A small lever on a test socket flops about when it is raised, and this part should steady it by friction. The lever turns 93° on a horizontal axis. At one end of the axis is a steel collar, 2.2 mm in diameter and 1.2 mm long. The lever has play in its bearings and can rise 0.1 mm, and the collar with it.

Under the collar, centred on it, the socket body has a pocket 5.4 mm long across the axis and 1.6 mm wide. Its floor is 2.0 mm below the axis, which leaves 0.9 mm below the collar. The part is dropped in from above before the lever, and nothing else holds it.

The lever's own weight turns it with at most 0.03 N·mm. The drag should stay under 1 N·mm so that the user doesn't notice it. It has to last 10,000 strokes. We build 100,000 sockets a year.

With friction of 0.15 on the collar's 1.1 mm radius, 0.03 N·mm needs only 0.2 N of pressure. A bridge of thin strip gives that in 0.9 mm of height and needs no fixing, since the collar traps it.

I use 301 spring steel, 0.1 mm thick and 1.4 mm wide, stamped and formed in a progressive die. The bridge is 5 mm long, with a flat top under the collar and legs at 30°. The pocket leaves 0.2 mm at each end, so the feet can slide as the bridge flattens. The inside bend radius is 0.5 mm, five thicknesses, which hard strip takes without cracking.

It is drawn as it sits. The legs must be formed 8° steeper, so that the collar presses the bridge down by about 0.19 mm. Its stiffness is roughly 48EI/L³ = 8.5 N/mm, so that gives about 1.6 N with the collar centred. When the lever is raised, the bridge lifts the collar through its 0.1 mm of play, which leaves about 0.09 mm and 0.8 N. That still drags with 0.13 N·mm, enough to hold the lever, and the full 1.6 N makes only 0.26 N·mm, too little to feel.

The model, in FreeCAD:

```python
"""Spring clip."""

from math import cos, radians, sin, tan

import FreeCAD as App
import Part
from FreeCAD import Vector

SPLIT_Z = 9
HEAD_D = 2.2
CLIP_L, CLIP_W, CLIP_T, CLIP_R, CLIP_ANGLE, CLIP_Z = 5, 1.4, 0.1, 0.5, 30, 7

# a bridge from the pocket's floor up to the collar
low, high = CLIP_T * cos(radians(CLIP_ANGLE)), SPLIT_Z - HEAD_D / 2 - CLIP_Z
shoulder = CLIP_L / 2 - (high - low) / tan(radians(CLIP_ANGLE))
foot = CLIP_L / 2 - CLIP_T * sin(radians(CLIP_ANGLE))

outer_r = CLIP_R + CLIP_T
bend_x = shoulder - outer_r * tan(radians(CLIP_ANGLE / 2))
bend_z = high - outer_r


def point(x, z):
    return Vector(x, -CLIP_W / 2, z)


def on_bend(side, radius, angle):
    """Point in x and z on the left (-1) or right (1) bend, at an angle from the vertical."""
    a = radians(angle)
    return point(side * (bend_x + radius * sin(a)), bend_z + radius * cos(a))


def line(start, end):
    return Part.LineSegment(start, end).toShape()


def bend(side, radius, start, end):
    return Part.Arc(
        on_bend(side, radius, start),
        on_bend(side, radius, CLIP_ANGLE / 2),
        on_bend(side, radius, end),
    ).toShape()


# rubs on the collar and steadies the lever
profile = Part.Wire([
    line(point(-CLIP_L / 2, low), on_bend(-1, outer_r, CLIP_ANGLE)),
    bend(-1, outer_r, CLIP_ANGLE, 0),
    line(on_bend(-1, outer_r, 0), on_bend(1, outer_r, 0)),
    bend(1, outer_r, 0, CLIP_ANGLE),
    line(on_bend(1, outer_r, CLIP_ANGLE), point(CLIP_L / 2, low)),
    line(point(CLIP_L / 2, low), point(foot, 0)),
    line(point(foot, 0), on_bend(1, CLIP_R, CLIP_ANGLE)),
    bend(1, CLIP_R, CLIP_ANGLE, 0),
    line(on_bend(1, CLIP_R, 0), on_bend(-1, CLIP_R, 0)),
    bend(-1, CLIP_R, 0, CLIP_ANGLE),
    line(on_bend(-1, CLIP_R, CLIP_ANGLE), point(-foot, 0)),
    line(point(-foot, 0), point(-CLIP_L / 2, low)),
])
result = Part.Face(profile).extrude(Vector(0, CLIP_W, 0))
Part.show(result)
```
